Beside each of a robot's two lifting masts, the gap between mast and carriage has to be shielded, and the carriages need a face on which to meet. Seen from the mast's axis, with z from the carriage rail, the 20 x 20 mm mast slides vertically and its toothed rack, 6 mm wide, stands out to x 14.5; near the mast's top an M4 button head, 7.6 mm across, stands out on the same side to x 12.2, and on one of the masts a sensor housing, its back at y -10, passes in front of the guide; a plate behind, with its front at y 20, has M4 threads at x 19, z 17.5 and 56.5. The contact face lies at x 29 and, on one of the two carriages, carries a 6 mm rubber bumper at y 12, z 0, which takes up to 52 N; a gear guard begins below z -56, and 80 guides are needed a year.

This block shields the mast's side and takes a light knock, but must never touch the moving parts. I mill it from PVC, which is cheap in thick plate and wouldn't score the mast if something were bent.

It fills x 10.5 to 29, so the mast passes with 0.5 mm to spare. A groove 9 mm wide and 5 mm deep runs its full length for the rack, leaving 1.5 mm at each side and 1 mm beyond the teeth. The mast's screw head passes in it with 0.7 mm at each side.

At 130 mm long, from z -28 to 102, it covers the mast beside the carriage and stays 28 mm above the gear guard. Its front, at y -8, stays 2 mm behind the sensor housing. Two M4 button-head screws go in from the front, in counterbores 2 mm deep; their 2.2 mm heads stand 0.2 mm proud and clear the housing by 1.8 mm. Cap screws, with 4 mm heads, would touch it. The 28 mm depth gives the bumper a broad flat face; 52 N on its 28 mm² is under 2 MPa. The outer corners are rounded by 4 mm.

The model, in FreeCAD:

```python
"""Right guide."""

import FreeCAD as App
import Part
from FreeCAD import Vector

FRONT = Vector(0, -1, 0)
CLEAR = {3: 3.4, 4: 4.5, 5: 5.5, 6: 6.6}
CELL = 20
HALF = CELL / 2
RAIL_9_TOP = 10
Z_PLATE_Y = HALF + RAIL_9_TOP
GUIDE_X, GUIDE_Y, GUIDE_Z, GUIDE_SINK = (10.5, 29), (-8, Z_PLATE_Y), (-28, 102), 2
GUIDE_SCREW_X, GUIDE_SCREW_Z = 19, (17.5, 56.5)
GUIDE_GROOVE = (9, 5)


def size(span):
    return span[1] - span[0]


def about(width, centre=0):
    return centre - width / 2, centre + width / 2


def block(x, y, z):
    return Part.makeBox(abs(size(x)), abs(size(y)), abs(size(z)), Vector(min(x), min(y), min(z)))


def bored(shape, points, way, d, depth):
    """Flat-bottomed or through holes in the face that looks along way."""
    return shape.cut([Part.makeCylinder(d / 2, depth, point, way * -1) for point in points])


def counterbored(shape, points, way, thread, depth, d, sink):
    shape = bored(shape, points, way, CLEAR[thread], depth)
    return bored(shape, points, way, d, sink)


side = 1

inner, outer = (side * x for x in GUIDE_X)
guide = block((inner, outer), GUIDE_Y, GUIDE_Z)
corners = [e for e in guide.Edges if abs(e.CenterOfMass.x - outer) < 1e-6 and e.BoundBox.YLength > 1]
guide = guide.makeFillet(4, corners)
screws = [Vector(side * GUIDE_SCREW_X, GUIDE_Y[0], z) for z in GUIDE_SCREW_Z]
guide = counterbored(guide, screws, FRONT, 4, size(GUIDE_Y), 8, GUIDE_SINK)
if side > 0:  # room for the rack
    guide = guide.cut(block((inner, inner + GUIDE_GROOVE[1]), about(GUIDE_GROOVE[0]), GUIDE_Z))

result = guide.removeSplitter()
Part.show(result)
```
